Just above the elbow, a powered exoskeleton has to hold the patient's upper arm to a link on its outer side. Design that holder, for limbs up to 90 mm across.

The link is 20 mm high and 14 mm thick. Measure along it from the end of its lid, toward the elbow; it stops at 31.3 mm. M4 threaded inserts sit 8.3 mm from its outer face: one on the front side at 24.3 mm, two on the rear side at 7.8 and 23.3 mm. The lid's end is open, 4 mm deep and 12 mm wide, from 14 to 17.4 mm off the outer face, with 1 mm chamfers in its corners toward the limb, and can take twist.

The limb's near side lies 35.5 mm from the link's outer face, taken 14.8 mm along, its middle 14 mm forward of the link's centre line, and it runs at 6° to the link, away from it toward the elbow. A 4 mm foam pad goes between. A 20 mm strap, 2.5 mm thick with its hook tab, closes the front, toward which the limb pushes with 88 N. Build 20 a year.

The limb pushes forward into the strap, so the strap must close the holder into a ring. I make a C-shaped band, 29 mm wide, with a long arm behind the limb and a short one in front. Each tip ends in a 6 mm round bar with a 3 mm slot behind it, 22 mm wide, which passes strap and tab together.

It is printed in PETG on edge, so the strands follow the curve and the band's bending doesn't pull layers apart. Only the two bars bend across their layers: 88 N over 22 mm gives them 11 MPa at most, about half of what the layers hold. The band thins from about 7 mm at the back to 4 mm at the long tip, as the moment falls. At full load the long bar takes nearly all the 88 N, 92 mm from where the band leaves the saddle. That is 8.1 N m on 29 × 7 mm, or 34 MPa: under PETG's yield of about 45 MPa, but to be tested. The long tip also springs some 25 mm forward unless the limb checks it, so the test must measure that too; a band half as thick again would give about 8 mm.

A saddle with 4 mm cheeks straddles the link, and three M4 screws draw it shut. A 4 mm tongue enters the lid's end and hands over the twist. The pad's seat is cut at 6° to the saddle, so the pad lies along the limb. The band isn't cut with it, and stands up to 1.6 mm into the seat at the end toward the shoulder; the foam has to take that up. Behind the pad a hollow saves plastic.

The model, in CadQuery:

```python
"""Arm cuff.

x runs along the link toward the elbow, from 0.3 mm past the lid's end; y runs from the link's outer face toward the limb, and z forward.
So "over" the limb is in front of it, and "under" is behind it.
"""

import math

import cadquery as cq

EDGE = 0.6  # broken edges and lead-ins
PUSH_PLAY = 0.2
CLAMP_PLAY = 0.1  # in all, between jaws that screws draw shut
M4_CLOSE = 4.3
FOOT_ANGLE = 6
LINK_T = 14
LINK_H = 20
CHANNEL_W = 12
LID_TOP = 19
LID_T = 1.6
CUFF_W, CUFF_TAPER = 29, 1.7
BEAD_D, SLOT_GAP, FLARE_L = 6, 3, 14  # bar for the strap, the slot behind it, and the length over which the band thickens to it
ARM_CUFF = dict(back=24, z=14, over=(66, 134), under=(54, -20), wall=3.8, seat=31.5)
SADDLE_HOLES, SADDLE_Y = (5, 24), 8.3  # the first is spare
SADDLE_HOLES_UNDER = (7.5, 23)
SADDLE_T, SADDLE_FROM = 4, 3.4
ARM_POCKET = [(18, -10), (30.5, -10), (27, 0), (25.5, 10), (18, 10)]
ARM_POCKET_L = 26
TONGUE_L = 4  # enters the end of the lid
STRAP_W = 20
PAD_ANGLE = 36
SEAT_R = 60


def polar(radius, angle):
    return cq.Vector(radius * math.cos(math.radians(angle)), radius * math.sin(math.radians(angle)))


def span(x, y, z):
    """A box between two values on each axis."""
    return cq.Workplane("XY").box(x[1] - x[0], y[1] - y[0], z[1] - z[0], centered=False).translate((x[0], y[0], z[0]))


def about(size, middle=0):
    return middle - size / 2, middle + size / 2


def cuff_arcs(cuff, inset, shift):
    """The arcs over and under the limb, which meet at the cuff's back: centre, radius, first and last angle."""
    (over_r, over_end), (under_r, under_end) = cuff["over"], cuff["under"]
    y, z = cuff["back"] + shift, cuff["z"]
    return ((cq.Vector(y + over_r, z), over_r - inset, over_end, 180),
            (cq.Vector(y + under_r, z), under_r - inset, 180, 360 + under_end))


def arc_points(centre, radius, start, end):
    """The start, middle and end of an arc."""
    return [centre + polar(radius, angle) for angle in (start, (start + end) / 2, end)]


def cuff_beads(cuff, back=0):
    """Centres of the round bars at the ends of the short and the long arm, or the points so far back along the band."""
    over, under = cuff_arcs(cuff, (cuff["wall"] + CUFF_TAPER) / 2, CUFF_TAPER / 2)
    return [over[0] + polar(over[1], over[2] + math.degrees(back / over[1])),
            under[0] + polar(under[1], under[3] - math.degrees(back / under[1]))]


def cuff_band(cuff):
    """A C-shaped band along x, thick at the back and thinning toward the long arm's tip, with a strap slot behind the bar at each tip."""
    outer = [arc_points(*arc) for arc in cuff_arcs(cuff, 0, 0)]
    inner = [arc_points(*arc) for arc in cuff_arcs(cuff, cuff["wall"] + CUFF_TAPER, CUFF_TAPER)]
    beads, roots = cuff_beads(cuff), cuff_beads(cuff, FLARE_L)
    band = (
        cq.Workplane("YZ")
        .moveTo(outer[0][0].x, outer[0][0].y)
        .threePointArc(outer[0][1], outer[0][2])
        .threePointArc(outer[1][1], outer[1][2])
        .lineTo(inner[1][2].x, inner[1][2].y)
        .threePointArc(inner[1][1], inner[1][0])
        .threePointArc(inner[0][1], inner[0][0])
        .close()
        .extrude(CUFF_W)
        .edges("%CIRCLE")
        .chamfer(EDGE)
    )
    for bead, root in zip(beads, roots):
        along = (root - bead).normalized()
        out = cq.Vector(-along.y, along.x)
        wide, narrow = out * (BEAD_D / 2 - 0.1), out * (cuff["wall"] / 2 - 0.1)
        flare = (
            cq.Workplane("YZ")
            .polyline([bead + wide, bead - wide, root - narrow, root + narrow])
            .close()
            .extrude(CUFF_W)
        )
        band = band.union(flare)
    slots = (
        cq.Workplane("YZ", origin=(CUFF_W / 2, 0, 0))
        .pushPoints(beads)
        .circle(BEAD_D / 2 + SLOT_GAP)
        .extrude(STRAP_W / 2 + 1, both=True)
    )
    bars = cq.Workplane("YZ").pushPoints(beads).circle(BEAD_D / 2).extrude(CUFF_W)
    return band.cut(slots).union(bars)


def pad_seat(cuff, top, width):
    """The filling at the back of a band, up to the height top, that the pad's seat is cut from."""
    over, under = [arc_points(*arc) for arc in cuff_arcs(cuff, cuff["wall"], 0)]
    return (
        cq.Workplane("YZ")
        .moveTo(over[0].x, over[0].y)
        .threePointArc(over[1], over[2])
        .threePointArc(under[1], under[2])
        .close()
        .extrude(width)
        .intersect(span((0, width), about(SEAT_R, cuff["seat"]), (top - 2 * SEAT_R, top)))
    )


def upper_cuff(cuff, tongue_from):
    """A band on a saddle that straddles the upper link; its tongue hands the cuff's twist on to the lid."""
    band, seat = cuff_band(cuff), pad_seat(cuff, cuff["z"] + polar(SEAT_R, PAD_ANGLE / 2).y + EDGE, CUFF_W)
    tongue = (
        span((tongue_from, tongue_from + TONGUE_L), (LINK_T + PUSH_PLAY, LID_TOP - LID_T - PUSH_PLAY), about(CHANNEL_W - 2 * PUSH_PLAY))
        .edges("|X and >Y")
        .chamfer(1)
    )
    top, bottom = LINK_H / 2 + SADDLE_T, -LINK_H / 2 - CLAMP_PLAY - SADDLE_T
    reach = cuff["back"] + SADDLE_T
    saddle = (
        cq.Workplane("YZ")
        .polyline([(SADDLE_FROM, top - EDGE), (SADDLE_FROM, bottom + 2.2), (SADDLE_FROM + 2.2, bottom), (reach + 2 * SADDLE_T, bottom),
                   (reach, 0), (reach, top), (SADDLE_FROM + EDGE, top)])
        .close()
        .extrude(CUFF_W)
    )
    # The pad's curve is turned back by the upper link's lean, so that the pad lies along the limb.
    pad = (
        cq.Workplane("YZ")
        .circle(SEAT_R)
        .extrude(CUFF_W, both=True)
        .translate((0, SEAT_R, 0))
        .rotate((0, 0, 0), (0, 0, 1), FOOT_ANGLE)
        .translate((CUFF_W / 2, cuff["seat"], cuff["z"]))
    )
    link = span((0, CUFF_W), (0, LINK_T + PUSH_PLAY), (bottom + SADDLE_T, LINK_H / 2))
    part = seat.union(saddle).cut(pad).union(band).cut(link)
    for holes, z in ((SADDLE_HOLES, top), (SADDLE_HOLES_UNDER, bottom + SADDLE_T)):
        screws = (
            cq.Workplane("XY", origin=(0, 0, z))
            .pushPoints([(x, SADDLE_Y) for x in holes])
            .circle(M4_CLOSE / 2)
            .extrude(-SADDLE_T)
        )
        part = part.cut(screws)
    return part.union(tongue)


def cuff_pocket(corners, x, length):
    section = cq.Sketch().polygon([*corners, corners[0]]).vertices().fillet(2)
    return cq.Workplane("YZ", origin=(x, 0, 0)).placeSketch(section).extrude(length)


solid, pocket = upper_cuff(ARM_CUFF, -TONGUE_L), cuff_pocket(ARM_POCKET, 0, ARM_POCKET_L)

result = solid.cut(pocket)
```
